Dust must stay out of a curved sliding joint. A half-round plate of 120 mm radius slides to and fro by 62 degrees on the concave edge of a fixed brass guide, and your cover closes the line between them from outside.

Take the plate's centre as datum, with z up. The guide's outer face is flat, 160 mm wide, and reaches from z = -94 to z = -154. The sliding plate's face lies 0.5 mm behind it. The guide has three M3 threads, 5.5 mm deep, on a 129 mm radius: one straight down and one 32 degrees to each side. The heads of the guide's own screws stand proud, and the nearest one begins 142 mm from the centre.

The cover carries no load but must not touch the moving plate. It is visible, and hands brush against it. Yearly need: 80.

A flat strip is enough, since the guide's face stands 0.5 mm proud of the moving plate. That step is the running clearance, so the cover needs no bend or spacer.

I laser-cut it from 1.5 mm stainless 304, which stays flat between three screws and needs no coating against hands. Raw from the laser, its edges and square upper corners would be sharp enough to scratch a hand. So the outline's corners are cut with a 2 mm radius, which stays 1.6 mm clear of the joint at the nearest point, and the edges are then deburred and broken by 0.3 mm all round, on both faces.

The inner edge has a radius of 118 mm. It overlaps the sliding plate by 2 mm and so hides the joint wherever plate and guide meet. Past about 50 degrees the plate's end runs in behind the cover and leaves a short stretch of the guide's edge open, which this cover doesn't close. The outer edge is at 135 mm, 7 mm short of the nearest screw head on the guide. The ends are trimmed to the guide's outline, 160 mm wide and up to z = -94, so no corner sticks out.

Three 3.4 mm holes on the 129 mm radius take M3 button heads. They leave 6 mm from hole centre to outer edge.

CAD program (CadQuery, mm):

```python
"""Guide cover, drawn flat about the plate's centre: x runs along the guide, y is up, and z points outward from the guide's face."""

import math
import cadquery as cq


def polar(r, angle):
    return r * math.cos(math.radians(angle)), r * math.sin(math.radians(angle))


CLEAR = {3: 3.4, 4: 4.5, 5: 5.5, 6: 6.6, 8: 9}
TILT_HALF = 80
GUIDE_Z = -154
GUIDE_TOP = -94
STRIP_R0, STRIP_R1, STRIP_T = 118, 135, 1.5
STRIP_CORNER, STRIP_BREAK = 2, 0.3  # hands brush against it: corners rounded, edges deburred and broken
STRIP_SCREWS = [polar(129, a) for a in (-122, -90, -58)]


def make_guide_cover():
    window = cq.Workplane("XY", origin=(0, GUIDE_Z, 0)).box(
        2 * TILT_HALF, GUIDE_TOP - GUIDE_Z, STRIP_T, centered=(True, False, False)
    )
    return (
        cq.Workplane("XY")
        .circle(STRIP_R1)
        .circle(STRIP_R0)
        .extrude(STRIP_T)
        .intersect(window)
        .edges("|Z")
        .fillet(STRIP_CORNER)
        .faces("|Z")
        .edges()
        .chamfer(STRIP_BREAK)
        .faces(">Z")
        .workplane(origin=(0, 0, STRIP_T))
        .pushPoints(STRIP_SCREWS)
        .hole(CLEAR[3])
    )


result = make_guide_cover()
```
